The cloth cover of a wheelchair's foam seat cushion must come off for washing, and this flat piece closes it underneath. The cushion is about 460 mm wide and 460 mm deep with a bowed front, and the cover's piped edge, to which this piece is sewn, follows the same outline. Measured forward from the middle of the rear edge, two fastening tapes 50 mm wide run from 94 to 394 mm, centred 125 mm to each side; they are sewn on below and hold the cushion to the seat. It must lie flat under a rider of 160 kg, and the foam has to come out and go back by hand; 2,000 a year.

The base stays hidden, so it needs no shaping: one flat blank of 1 mm cloth, cut on a steel-rule die. The die gives every blank the same outline, which matters because the edge is sewn into piping all round. A blank of the finished size would end at the seam and leave no cloth to sew, so this one reaches 10 mm past the seam all round. Once sewn, that allowance is turned up inside the cover, and the finished base keeps the cushion's outline.

The opening for the foam is a slit 360 mm long and 6 mm wide, for a coil zip. It lies 40 to 46 mm ahead of the rear seam, which is the finished rear edge. That puts it 48 mm behind the tapes, so neither seam crosses the other and the tapes keep their full length. It also keeps the zip out from under the middle of the seat, where most of the weight rests.

The slit is shorter than the cushion is wide, so the foam is squeezed together to pass. That leaves closed cloth at both ends, which holds the rear corners in shape. The slit's corners have a 2 mm radius, so that the cloth doesn't start to tear there.

The model, in build123d:

```python
"""Seat cover base. It is sewn into the cover's piped edge. With its zip open the cover comes off for washing.
This is the flat blank, with its seam allowance. y runs to the rear, and the rear seam lies at y = 594.4; z = 0 is the underside."""

import math
from build123d import *

Z = Vector(0, 0, 1)
CUT = Mode.SUBTRACT


def cos(a):
    return math.cos(math.radians(a))


def tan(a):
    return math.tan(math.radians(a))


def rect(u0, u1, v0, v1, r):
    """Corners (u, v, radius) of a rectangle; r: one radius or four."""
    return [(*p, k) for p, k in zip([(u0, v0), (u1, v0), (u1, v1), (u0, v1)], r if isinstance(r, tuple) else [r] * 4)]


def both(half):
    """A symmetric outline from its half at u > 0."""
    return half + [(-c[0], *c[1:]) for c in half[::-1] if c[0]]


SEAT_PLAN = both([(0, 128, 800), (222, 150, 110), (231, 420, 900), (224, 594, 45)])
PIPING = 1.5
CLOTH = 1
SEAM = 10  # allowance outside the seam, turned up inside the cover when sewn
SEAT_ZIP = rect(-180, 180, 548, 554, 2)


def shrunk(corners, d, keep=()):
    """An anticlockwise outline moved inward by d; the edges in keep move a tenth as far."""
    out, n = [], len(corners)
    for i, c in enumerate(corners):
        p, q = corners[i - 1], corners[(i + 1) % n]
        a, b = Vector(c[0] - p[0], c[1] - p[1]).normalized(), Vector(q[0] - c[0], q[1] - c[1]).normalized()
        da, db = (d / 10 if k % n in keep else d for k in (i - 1, i))
        turn = a.cross(b).Z
        move = (b * da - a * db) / turn
        out.append((c[0] + move.X, c[1] + move.Y, c[2] and max(c[2] - math.copysign(1, turn) * min(da, db, key=abs), min(c[2], 1)), *c[3:]))
    return out


def rounds(ring):
    """For each corner (point, radius) of a ring: where its arc starts, the corner, where it ends, and the arc's weight."""
    ways = [((ring[i - 1][0] - p), (ring[(i + 1) % len(ring)][0] - p)) for i, (p, _) in enumerate(ring)]
    turns = [180 - a.get_angle(b) for a, b in ways]
    legs = [r * tan(t / 2) for (_, r), t in zip(ring, turns)]
    fits = [min(1, (b.length - 0.4) / max(legs[i] + legs[(i + 1) % len(ring)], 1e-9)) for i, (_, b) in enumerate(ways)]
    legs = [leg * min(fits[i - 1], fits[i]) for i, leg in enumerate(legs)]
    return [(p + a.normalized() * leg, p, p + b.normalized() * leg, cos(t / 2)) for (p, _), (a, b), leg, t in zip(ring, ways, legs, turns)]


def outline(corners, plane=Plane.XY, w=0):
    """The face inside corners (u, v, radius), at height w over the plane."""
    arcs = rounds([(plane.from_local_coords((c[0], c[1], w)), c[2]) for c in corners])
    edges = []
    for (a, p, b, k), after in zip(arcs, arcs[1:] + arcs[:1]):
        if (a - b).length > 1e-6:
            edges.append(Edge.make_three_point_arc(a, (a + b + p * 2 * k) / (2 + 2 * k), b))
        edges.append(Edge.make_line(b, after[0]))
    return Face(Wire(edges))


def seat_base_outline():
    return shrunk(SEAT_PLAN, CLOTH + 0.08 - PIPING - SEAM)


with BuildPart() as piece:
    with BuildSketch():
        add(outline(seat_base_outline()))
        add(outline(SEAT_ZIP), mode=CUT)
    extrude(amount=CLOTH, dir=Z)

result = piece.part
```
